Two links push a disconnector's blades open and pull them shut; 6,000 a year. Each joins a crank on the operating shaft to the bar that carries the blades.

Positions from the shaft's axis:

| | Crank pin | Bar |
|---|---|---|
| Closed | 11.5 mm behind, 19.9 below | 71 mm in front, 1 below |
| Open | 21 mm in front, 9.4 below | 105.5 mm in front, 17 below |

The 12 mm shaft runs through the link's plane, and the pin passes underneath it. The pin's journal is 10 mm. On the bar, plastic bushes of 14.9 mm carry the link. At both ends the space between shoulders is 3.4 mm.

If an outer pole sticks and the fitter pulls with all his strength, allow 4 kN in one link, pushing or pulling. That is an estimate, still to be tested. Pins are greased; air is -60 to +40 °C.

The shaft stands in the way of a straight bar, so the link has a tail that passes under it. When closed, the tail's upper edge clears the shaft by about 2 mm. In front of the shaft the plate is deeper.

The holes are 84.6 mm apart. The tail is 18.4 mm deep and centred near the line between them, so the force hardly bends it.

Stamped S355 of 3 mm fits the 3.4 mm space. In compression the tail's section would buckle at π² x 210,000 x (18.4 x 3³ / 12) / 84.6² = 12 kN, three times the load. In tension the eye is weakest: its two walls, together 7.8 mm, see 4,000 / (7.8 x 3) = 170 MPa. S355 stands twice that.

All walls round the holes exceed one plate thickness, which stamping needs. The holes are then reamed, to 10.1 mm for the pin and 15 mm for the bushes, and the link is zinc-plated.

CAD program (build123d, mm):

```python
"""Link, placed as when closed: x forward, y up, with the shaft's axis at (32, 0)."""

from math import cos, radians, sin
from build123d import *

def polar(radius, angle):
    return radius * cos(radians(angle)), radius * sin(radians(angle))


SHAFT_U = 32
TONGUE_V = 46
BLADE_U = 103
BAR_AT = 45
BAR_V = BAR_AT - TONGUE_V
LINK_EYE = 11.5
LINK_T = 3
EYE_HOLE = 15
JOURNAL_HOLE = 10.1
INNER_R = 23
INNER_ANGLE = 240
SHAFT = Vector(SHAFT_U, 0)
LINK_PIN = SHAFT + polar(INNER_R, INNER_ANGLE)
LINK = [(BLADE_U + LINK_EYE, BAR_V - 9.5, 10), (BLADE_U + LINK_EYE, BAR_V + 9.5, 10), (SHAFT_U + 7, 21, 4), (SHAFT_U + 9, -6.5, 6),
        (LINK_PIN.X - 11, LINK_PIN.Y + 7, 8.5), (LINK_PIN.X - 7, LINK_PIN.Y - 11, 8.5)]
LINK_HOLES = [(BLADE_U, BAR_V, EYE_HOLE), (LINK_PIN.X, LINK_PIN.Y, JOURNAL_HOLE)]


def outline(corners, holes=()):
    with BuildSketch() as sketch:
        Polygon(*[(x, y) for x, y, _ in corners], align=None)
        for x, y, radius in corners:
            if radius:
                fillet(sketch.vertices().sort_by_distance((x, y, 0))[0], radius)
        for x, y, d in holes:
            with Locations((x, y)):
                Circle(d / 2, mode=Mode.SUBTRACT)
    return sketch.sketch


corners = LINK
holes = LINK_HOLES
thickness = LINK_T

with BuildPart() as piece:
    extrude(outline(corners, holes), thickness, dir=(0, 0, 1))

result = piece.part
```
